- Job: spreads the load of an arm support's turntable over the right shoulder. It lies between a cloth shoulder cap and a foam pad.
- Datum: the turntable's axis on the plate's top face; x toward the neck, y toward the back.
- The cap's inner face is level on top. It falls by 52 degrees in front, where the flats meet at y = -48, with a radius of 38 mm. Behind it falls by 68 degrees from y = 44, with a radius of 30 mm.
- Level with the datum, the cloth reaches at least 16 mm outward and 110 mm toward the neck; its outer edge slants inward to front and rear.
- Screws from above: M4 at (21, ±6), M3 at (71, 5) and (80, 5). One M4 screw passes up through (0, 0).
- There is no room for a loose nut or a spanner underneath once the pad is on.
- Load: 81 N at 43 mm from the axis, and 3.8 N m at right angles to that; 5.2 N m together in use, and up to 17 N m when the wearer fights the drive.
- Five a year.

The plate has to stay stiff under 5.2 N m and still lie close to a shoulder. I take 3 mm 5052-H32, which rolls well to these radii. At the narrowest loaded section, through the axis hole, 72 mm of metal remain: the forced 17 N m gives 6 x 17,000 / (72 x 9) = 157 MPa, below the yield of about 190.

The outline is laser-cut flat, 108 x 124 mm, with generous corners so that no point presses through the pad. It is then rolled to 35 mm inside radius in front and 27 mm behind, which puts its outer face on the cap's 38 and 30.

The top stays flat from about y = -29 to 24. All five holes lie there, because clinch nuts need flat sheet to seat. Their holes are 5.4 mm for M4 and 4.2 mm for M3, so the screws can be turned from above alone. The axis hole is 4.5 mm clear. Tumbling takes the sharp edges off.

CAD program (FreeCAD, mm):

```python
"""Load plate. z = 0 is its underside, on the turntable's axis; the brief's datum, on the top face, lies at z = 3."""

import math
import FreeCAD as App
import Part
from FreeCAD import Vector

CLEAR = {2: 2.4, 2.5: 2.9, 3: 3.4, 4: 4.5}
CLINCH_HOLE = {3: 4.2, 4: 5.4}
BASE_SCREWS = [(21, -6), (21, 6)]
ANCHOR_AT = (88, 5)  # the middle of the anchor's cross bar
ANCHOR_SCREWS = [(-17, 0), (-8, 0)]
LOAD_T = 3
CAP_FRONT, CAP_REAR = (48, 52, 38), (44, 68, 30)  # from the ridge, angle, radius
LOAD_EDGE = [(-14, -28, 8), (14, -62, 14), (84, -62, 10), (94, -26, 20), (94, 26, 20), (88, 62, 10), (38, 62, 10), (24, 44, 14), (-14, 24, 8)]
X_AXIS = Vector(1, 0, 0)
UP = Vector(0, 0, 1)


def rounded(corners):
    """A face through corners (x, y, radius); a radius shrinks to what its two sides leave."""
    points, arcs = [Vector(c[0], c[1], 0) for c in corners], []
    for k, p in enumerate(points):
        a, b = points[k - 1] - p, points[(k + 1) % len(points)] - p
        half = a.getAngle(b) / 2
        run = min(corners[k][2] / math.tan(half), 0.49 * min(a.Length, b.Length))
        a.normalize()
        b.normalize()
        crown = (a + b).normalize() * (run * (1 - math.sin(half)) / math.cos(half))
        arcs.append([p + a * run, p + crown, p + b * run])
    edges = []
    for before, arc in zip([arcs[-1]] + arcs[:-1], arcs):
        edges.append(Part.LineSegment(before[-1], arc[0]).toShape())
        edges.append(Part.Arc(*arc).toShape())
    return Part.Face(Part.Wire(edges))


def strip(blank, y1, y2):
    """The part of the blank between two bend lines."""
    low, high = min(y1, y2), max(y1, y2)
    return blank.common(Part.makePlane(200, high - low, Vector(-50, low, 0))).Faces[0]


def bend_length(angle, radius):
    return math.radians(angle) * (radius + LOAD_T / 2)


def rolled(blank, start, way, angle, radius):
    """The part of the blank that lies in an inward bend, with its edges square to the rolled surface."""
    end = start + way * bend_length(angle, radius)
    middle = (start + end) / 2
    low = 0.9 * radius * math.cos(math.radians(angle / 2))
    high = 1.1 * (radius + LOAD_T)

    def seen(p, height):
        y = p.y
        for line in (start, end):
            if abs(y - line) < 1e-5:
                y = line
        return Vector(p.x, height * math.tan((y - middle) / (radius + LOAD_T / 2)), height)

    # a wedge whose sides all point at the bend's axis
    sides, bottom, top = [], [], []
    steps = 16
    for edge in strip(blank, start, end).OuterWire.OrderedEdges:
        first, last = edge.ParameterRange
        points = [edge.valueAt(first + (last - first) * k / steps) for k in range(1, steps)]
        points = [edge.firstVertex().Point] + points + [edge.lastVertex().Point]
        inner = [seen(p, low) for p in points]
        outer = [seen(p, high) for p in points]
        run = points[-1] - points[0]
        if isinstance(edge.Curve, Part.Line) and min(abs(run.x), abs(run.y)) < 1e-5:
            bottom.append(Part.LineSegment(inner[0], inner[-1]).toShape())
            top.append(Part.LineSegment(outer[0], outer[-1]).toShape())
            sides.append(Part.Face(Part.makePolygon([inner[0], inner[-1], outer[-1], outer[0], inner[0]])))
        else:
            pair = []
            for row in (inner, outer):
                curve = Part.BSplineCurve()
                curve.interpolate(Points=row, Parameters=[float(k) for k in range(steps + 1)])
                pair.append(curve.toShape())
            bottom.append(pair[0])
            top.append(pair[1])
            sides.append(Part.makeRuledSurface(pair[0], pair[1]))
    skin = Part.makeCompound(sides + [Part.Face(Part.Wire(bottom)), Part.Face(Part.Wire(top))])
    skin.sewShape()
    wedge = Part.Solid(skin.Shells[0])
    if wedge.Volume < 0:
        wedge.reverse()

    drum = Part.makePlane(200, LOAD_T, Vector(-50, radius, 0)).revolve(Vector(0, 0, 0), X_AXIS, 180)
    bend = drum.common(wedge).Solids[0]
    bend.rotate(Vector(0, 0, 0), X_AXIS, -way * angle / 2)
    bend.translate(Vector(0, start, -radius))
    return bend


ANCHOR_HOLES = [(ANCHOR_AT[0] + x, ANCHOR_AT[1] + y) for x, y in ANCHOR_SCREWS]

# where the bends begin, and their inner radii
front_start = -(CAP_FRONT[0] - CAP_FRONT[2] * math.tan(math.radians(CAP_FRONT[1] / 2)))
rear_start = CAP_REAR[0] - CAP_REAR[2] * math.tan(math.radians(CAP_REAR[1] / 2))
front_radius = CAP_FRONT[2] - LOAD_T
rear_radius = CAP_REAR[2] - LOAD_T

blank = rounded(LOAD_EDGE)

# the flat on top of the shoulder, with its holes
ridge = strip(blank, front_start, rear_start).extrude(UP * LOAD_T)
for d, places in [(CLEAR[4], [(0, 0)]), (CLINCH_HOLE[4], BASE_SCREWS), (CLINCH_HOLE[3], ANCHOR_HOLES)]:
    for x, y in places:
        ridge = ridge.cut(Part.makeCylinder(d / 2, LOAD_T + 2, Vector(x, y, -1)))

# the front edge ends within its bend
front = rolled(blank, front_start, -1, CAP_FRONT[1], front_radius)
rear = rolled(blank, rear_start, 1, CAP_REAR[1], rear_radius)

# the flat beyond the rear bend
rear_length = bend_length(CAP_REAR[1], rear_radius)
blade = strip(blank, rear_start + rear_length, rear_start + rear_length + 100).extrude(UP * LOAD_T)
blade.translate(Vector(0, -rear_length, 0))
blade.rotate(Vector(0, rear_start, -rear_radius), X_AXIS, -CAP_REAR[1])

result = ridge.multiFuse([front, rear, blade], 1e-5).removeSplitter()
Part.show(result)
```
